- A thumb on the crown of an egg-shaped kitchen timer starts the count and silences the alarm with this key.
- Datum: on the dome's axis, in the plane where the shell stops the key at rest; 11.7 mm before the egg's axis, 60.5 mm above the table. z points out, 45° above level; x runs across.
- The egg is 70 mm high and 56 mm across at 30 mm up.
- Opening: between an arc of R9.2, lowest at y -6.5, and one of R23, highest at y 5.8; corners R2.2. It narrows 0.6° a side outwards.
- Board: 22 × 10 mm, face at z -4.5. Barbs cover its ends beyond x ±10.5; lead holes at (±8.5, 3).
- Silicone dome on it: 9 mm across, with a 1.5 mm socket from z -1 to -2.
- The switch closes at 0.6 mm, and the rubber allows 1.5 mm.
- Hard presses reach 10 N, also at the ends. Yearly need: 100,000.

Thumbs land on this key without looking, so its top stands 1.8 mm proud of the egg, with a 0.7 mm rounded edge. That is more than the 1.5 mm stroke, so its middle never sinks below the skin.

It is moulded in ABS and cored from behind, which keeps the sides at 1.2 mm and the top at 1.4 mm. The cap measures about 18 × 11.9 mm, 0.2 mm clear of the opening on every side, and a flange 0.5 mm wider than the opening holds it in.

The key is long, so the main risk is a press at one end. Two 1.6 mm feet stand at x ±8.3, under the end walls. The flange edge on the far side is 9.3 mm out and a foot's outer edge 9.1 mm, so when that edge lands at 1.5 mm the middle is down by 1.5 × 9.3 / 18.4 = 0.76 mm, past the switching point. On the line y 0 the feet miss the lead holes, and they stay inside the barbs. The 2 mm stem is a stretch fit in the dome's socket.

The model, in CadQuery:

```python
"""Start key."""

from math import cos, radians, sin, sqrt
import cadquery as cq

HEIGHT, BELLY, HEEL = 70, 30, 34
RADIUS = 28  # the same from front to back
LEAN, FACE_HEIGHT = 15, 36
FACE = cq.Location((0, 0, FACE_HEIGHT), (1, 0, 0), 90 - LEAN)
WIDE = 100
THIN = 1.2
DRAFT = 1
BORE_DRAFT = 0.6
PLAY = 0.2
ROOM = 0.3
CORNER = 0.5
START_ARCS = [(-6.5, 9.2), (5.8, 23)]
START_CORNER, START_PROUD, START_BLEND, START_LEAN = 2.2, 1.8, 0.7, 45
START = cq.Location((0, 0, 0), (1, 0, 0), LEAN - START_LEAN) * cq.Location((0, 9, 25.6))
FLANGE = 0.5
FLANGE_T = 1
KEY_H = 14
KEY_RISE = 4.5
STROKE = 1.5
FOOT_D = 1.6
START_FOOT = (8.3, 0)
STEM_D = 2
STEM_END = -2


def egg(inset=0):
    """The solid egg, or what lies so far under its skin."""
    points = [((RADIUS - inset) * sin(radians(a)),
               BELLY + ((HEIGHT - BELLY if abs(a) < 90 else HEEL) - inset) * cos(radians(a)))
              for a in range(180, -181, -15)]
    profile = (
        cq.Sketch()
        .spline(points)
        .assemble()
        .push([(WIDE / 2, inset + WIDE / 2)])
        .rect(WIDE, WIDE, mode="i")
        .reset()
    )
    body = cq.Workplane("YZ").placeSketch(profile).revolve(360, (0, 0, 0), (0, 1, 0))
    return body.val().moved(FACE.inverse)


def almond(arcs, corner, grow):
    """The room between a lower and an upper arc, with round corners."""
    (low, low_radius), (high, high_radius) = arcs
    low_center, high_center = low + low_radius, high - high_radius
    r1, r2 = low_radius + grow, high_radius + grow
    # the arcs meet at (-x, y) and (x, y)
    y = (r1**2 - r2**2 - low_center**2 + high_center**2) / (2 * (high_center - low_center))
    x = sqrt(r1**2 - (y - low_center) ** 2)
    return (
        cq.Sketch()
        .arc((-x, y), (0, low - grow), (x, y))
        .arc((x, y), (0, high + grow), (-x, y))
        .assemble()
        .vertices()
        .fillet(max(corner + grow, CORNER))
        .reset()
    )


def start_outline(grow=0):
    return almond(START_ARCS, START_CORNER, grow)


# keys are cored out from behind
hollow = (
    cq.Workplane("XY", origin=(0, 0, -FLANGE_T))
    .placeSketch(start_outline(-PLAY - THIN))
    .extrude(KEY_H, taper=BORE_DRAFT)
    .intersect(cq.Workplane(obj=egg(THIN + PLAY - START_PROUD).moved(START.inverse)))
    .faces(">Z")
    .edges()
    .fillet(THIN / 4)
)

flange = cq.Workplane("XY").placeSketch(start_outline(FLANGE)).extrude(-FLANGE_T)

# stem that carries the dome
stem = (
    cq.Workplane("XY", origin=(0, 0, STEM_END))
    .circle(STEM_D / 2)
    .extrude(KEY_H, taper=-DRAFT)
    .edges("<Z")
    .chamfer(ROOM)
)

# two feet take a hard push off the dome
feet = (
    cq.Workplane("XY", origin=(0, 0, -FLANGE_T))
    .pushPoints([START_FOOT, (-START_FOOT[0], -START_FOOT[1])])
    .circle(FOOT_D / 2)
    .extrude(FLANGE_T + STROKE - KEY_RISE, taper=BORE_DRAFT)
)

cap = (
    cq.Workplane("XY")
    .placeSketch(start_outline(-PLAY))
    .extrude(KEY_H, taper=BORE_DRAFT)
    .union(flange)
    .cut(hollow)
    .union(stem)
    .union(feet)
    .intersect(cq.Workplane(obj=egg(-START_PROUD).moved(START.inverse)))
    .faces(">Z")
    .edges()
    .fillet(START_BLEND)
)

result = cap
```
